- Role: it hangs a grab's body from the frame above, as one of two plates that hold a 20 mm pivot pin.
- Datum: the pin's axis. The frame's tube lies 60 to 90 mm above it, is 230 mm long, and offers its flat outer side.
- The grab's bearing runs just inside that side's plane. The pin's head, 25 mm across, bears on the plate's outside.
- The body swings 40° each way; its roof is 55 mm below the axis when level.
- Load: half of 5 kN on the pin, in any direction of that swing.
- The bore must line up with a second plate 45 mm further in.
- Outdoors, over dirty water; 20 a year.

At full swing 2.5 kN pulls 40° from upright, so 1.6 kN acts sideways. About the tube's middle, 75 mm up, that makes 120 N m. The plate therefore widens from a round nose at the pin to 156 mm at the tube, where it laps the full 30 mm height and the welds get a long base.

It is cut by laser from 5 mm stainless 304, flat, with no fold. The nose has a 21 mm radius: it carries the pin's 25 mm head fully and stays well above the body's roof. Beside the hole 2 × 11 × 5 mm of metal is left, so 2.5 kN gives 23 MPa.

The 20 mm hole is drilled and reamed after welding, in line with the second plate, since weld shrinkage would tilt a finished bore.

The model, in CadQuery:

```python
"""Upper cheek."""

import math
import cadquery as cq

TUBE = 30
PLATE = 5
NECK_BUSH_BORE = 20
NECK_FOOT = 60
UPPER_CHEEK_X = 78
UPPER_CHEEK_R = 21
UPPER_CHEEK_BLEND = 50

angle = math.atan2(NECK_FOOT, UPPER_CHEEK_X) - math.acos(UPPER_CHEEK_R / math.hypot(UPPER_CHEEK_X, NECK_FOOT))
x, y = UPPER_CHEEK_R * math.cos(angle), UPPER_CHEEK_R * math.sin(angle)

result = (
    cq.Workplane("XY")
    .moveTo(x, y)
    .lineTo(UPPER_CHEEK_X, NECK_FOOT)
    .lineTo(UPPER_CHEEK_X, NECK_FOOT + TUBE)
    .lineTo(-UPPER_CHEEK_X, NECK_FOOT + TUBE)
    .lineTo(-UPPER_CHEEK_X, NECK_FOOT)
    .lineTo(-x, y)
    .threePointArc((0, -UPPER_CHEEK_R), (x, y))
    .close()
    .extrude(PLATE)
    .edges("|Z")
    .filter(lambda e: abs(e.Center().y - NECK_FOOT) < 0.1)
    .fillet(UPPER_CHEEK_BLEND)
    .faces(">Z")
    .workplane(origin=(0, 0, 0))
    .hole(NECK_BUSH_BORE)
)
```
